Two 6.3 mm power leads and a 3 mm signal lead, together kept within a 26 mm circle, leave the sawn end of a carbon tube, 40 mm outside and 36 mm inside, and must not chafe there when a drone's arm is folded through 140° or when it vibrates in flight. In some of the tubes a blind rivet's tail, 5.6 mm thick, stands 11 mm in from the end and reaches inward to 15.5 mm from the axis; that rivet is set from outside once the guide is in. In two of the other tubes, two such tails are there beforehand, 21 mm in from the end. Only 2 mm is free in front of the tube's end. One type should serve the eight ends in the aircraft that need it, which makes 2,400 a year.

The leads need a soft, round edge in place of cut carbon, and cover from the rivet. I mould a sleeve in TPU, which resists rubbing and is elastic enough to hold itself in the tube.

Its outside is 0.3 to 0.7 mm over the tube's bore, so it presses in without glue. A 1.5 mm flange covers the cut end, stays inside the tube's outer diameter and fits the 2 mm in front.

The bore is 29 mm, which leaves room round the 26 mm bundle, and it flares to 34.7 mm at the mouth so that the leads do not bend over one sharp corner. The flare is two cones, at 45° and 17° to the axis. Alone they would leave three edges for the leads to rub on, which turn by 45°, 28° and 18°, so each is rounded to a 2 mm radius. The inner end is eased too.

A 6.2 mm side hole, 11 mm from the flange's seat, takes the rivet's tail. It is turned to the tube's rivet hole as the sleeve is pressed in. The tail ends 15.5 mm from the axis and the bore lies at 14.5 mm, so the leads cannot touch it. Where there is no rivet the hole does no harm. The sleeve reaches 17 mm into the tube, and so ends 1.2 mm before the tails that stand 21 mm in. It does not cover those tails, and the leads can sag onto them, so they must run past them in braided sleeving.

The model, in CadQuery:

```python
"""Lead guide."""

import cadquery as cq


TUBE_D, TUBE_WALL = 40, 2
KNUCKLE_RIVET = 13.5
ARM_FROM = 1
LINER_BORE, LINER_L, LINER_FLANGE, LINER_FLARE, LINER_HOLE = 29, 17, 1.5, 2, 6.2  # keeps the leads off the tube's cut end and the rivet's tail
LINER_ROUND = 2  # on the flare's three edges, which the leads bend over
TUBE_FROM = ARM_FROM + LINER_FLANGE


def lead_guide_profile():
    """z = 0 is the face that bears on the tube's end."""
    r, inner, flange = TUBE_D / 2 - TUBE_WALL, LINER_BORE / 2, TUBE_D / 2 - 0.2
    outside = [(r - 0.5, LINER_L), (r + 0.15, LINER_L - 1.5), (r + 0.35, 0), (flange, 0), (flange, -LINER_FLANGE)]
    inside = [(inner + LINER_FLARE, -LINER_FLANGE), (inner + 0.3 * LINER_FLARE, 0.7 * LINER_FLARE - LINER_FLANGE), (inner, 1.7 * LINER_FLARE - LINER_FLANGE), (inner + 0.3, LINER_L - 2), (inner + 1.3, LINER_L)]
    return outside, inside


outside, inside = lead_guide_profile()
section = (
    cq.Sketch()
    .polygon(outside + inside + outside[:1])
    .vertices(cq.selectors.BoxSelector((0, -LINER_L, -1), (TUBE_D / 2 - TUBE_WALL, LINER_L / 2, 1)))
    .fillet(LINER_ROUND)
)

hole = (
    cq.Workplane("YZ", origin=(0, 0, KNUCKLE_RIVET - TUBE_FROM))
    .circle(LINER_HOLE / 2)
    .extrude(TUBE_D / 2)
)

result = (
    cq.Workplane("XZ")
    .placeSketch(section)
    .revolve(360, (0, 0, 0), (0, 1, 0))
    .cut(hole)
)
```
